- Leads shielding gas round the contact tip of a MIG welding torch.
- Datum: the front shoulder of the nozzle insulator, 20 mm across. In front of it the insulator has a male M16x1 thread, 12 mm long.
- The contact tip is 8 mm thick and ends 62 mm in front of the datum, level with the nozzle's mouth.
- Gas flow: about 15 litres a minute.
- The arc burns just in front of the mouth, and spatter builds up inside and out.
- Taken off by hand for cleaning, often with gloves on.
- It reaches into corners, so no more than 22 mm across.
- 400 a year with new torches.

Heat comes first here: the mouth stands next to the arc. Copper carries it back along the nozzle instead of letting the rim melt, and chrome plating gives spatter less hold. The shape is round throughout, so it is turned from bar.

The nozzle is 62 mm long, which brings its mouth level with the tip. Outside it is 20 mm, flush with the insulator, and narrows to 18 mm over the last 12 mm to get into corners. The bore is 15 mm. Round the 8 mm tip that leaves 126 mm², and 250 cm³/s flows through at about 2 m/s, slow enough for a calm gas shield.

The M16x1 thread is 15 mm long for the insulator's 12 mm, so the nozzle seats on the shoulder and not on the thread's end. Four shallow grooves, 0.4 mm deep, give a gloved hand some grip.

The part in build123d (millimetres):

```python
"""Gas nozzle. Z runs forward to the mouth; the datum, the insulator's front shoulder, lies at Z = 18."""

import math
from typing import NamedTuple
from build123d import *

X, Y, Z = Vector(1, 0, 0), Vector(0, 1, 0), Vector(0, 0, 1)
ADD = Mode.ADD
CUT = Mode.SUBTRACT


def point(place, p):
    return (place * Pos(Vector(p))).position


def way(place, v):
    return point(place, v) - place.position


def spot(at, out=Z, x=None):
    """The place at a point, with its Z along out."""
    return Plane(Vector(at), x_dir=x or (Y if abs(out.X) > 0.99 else X - out * out.X), z_dir=out).location


PITCH = {3: 0.5, 4: 0.7, 5: 0.8, 6: 1.0, 8: 1.25, 10: 1.5, 12: 1.75, 14: 2.0, 16: 2.0}
TAP_DRILL = {3: 2.5, 4: 3.3, 5: 4.2, 6: 5.0, 8: 6.8, 10: 8.5, 12: 10.2, 14: 12.0}
DRILL_POINT, JOBBER_POINT = (math.tan(math.radians(90 - angle / 2)) for angle in (140, 118))
NOZZLE_D = 20
NOZZLE_FROM = 18
NOZZLE_END = 80


def polygon(points):
    with BuildSketch() as sketch:
        Polygon(*points, align=None)
    return sketch.face()


def turn(profile, at=Location(), mode=ADD):
    """Revolves a closed profile of (radius, height) about the Z of a place."""
    return revolve(at * Plane.XZ.location * polygon(profile), Axis(at.position, way(at, Z)), mode=mode)


def round_body(profile, at=Location(), mode=ADD):
    """The same for a profile that is closed along the axis."""
    return turn([(0, profile[0][1]), *profile, (0, profile[-1][1])], at, mode)


def steps(start, *lengths):
    """A profile from (diameter, end height) pairs."""
    profile = []
    for d, end in lengths:
        profile += [(d / 2, start), (d / 2, end)]
        start = end
    return profile


def drilled_depth(h):
    """How far the drill's full diameter goes."""
    return h.depth + (3 * PITCH[h.d] if h.kind == "blind" else 1.5 if h.kind == "reamed" else 0)


def drill(*patterns):
    tools = []
    for h in patterns:
        profile = [(h.sink[0] / 2, h.sink[1]), (h.sink[0] / 2, 0)] if h.sink else []
        profile += [(h.d / 2, 0), (h.d / 2, -h.depth)]
        tip = -h.depth - (h.kind == "drilled") * h.d / 2 * JOBBER_POINT
        if h.kind in ("blind", "reamed"):
            core = (TAP_DRILL[h.d] if h.kind == "blind" else h.d - 0.2) / 2
            profile += [(core, -h.depth), (core, -drilled_depth(h))]
            tip = -drilled_depth(h) - core * DRILL_POINT
        tool = turn([(0, profile[0][1]), *profile, (0, tip)], mode=Mode.PRIVATE)
        tools += [spot(p, h.out) * tool for p in h.at]
    if tools:
        add(tools, mode=CUT)


class Turned(NamedTuple):
    outside: list
    inside: list = ()


def blank(t):
    round_body(t.outside)
    if t.inside:
        round_body(t.inside, mode=CUT)


def turned_piece(t, *holes):
    with BuildPart() as piece:
        blank(t)
        drill(*holes)
    return piece.part


GRIP_RINGS = [length for h in range(39, 52, 4) for length in ((NOZZLE_D, h), (NOZZLE_D - 0.8, h + 2))]
NOZZLE = Turned(steps(NOZZLE_FROM, *GRIP_RINGS, (NOZZLE_D, NOZZLE_END - 12)) + [(NOZZLE_D / 2 - 1, NOZZLE_END)],
                steps(NOZZLE_FROM, (16, NOZZLE_FROM + 15), (15, NOZZLE_END)))

result = turned_piece(NOZZLE)
```
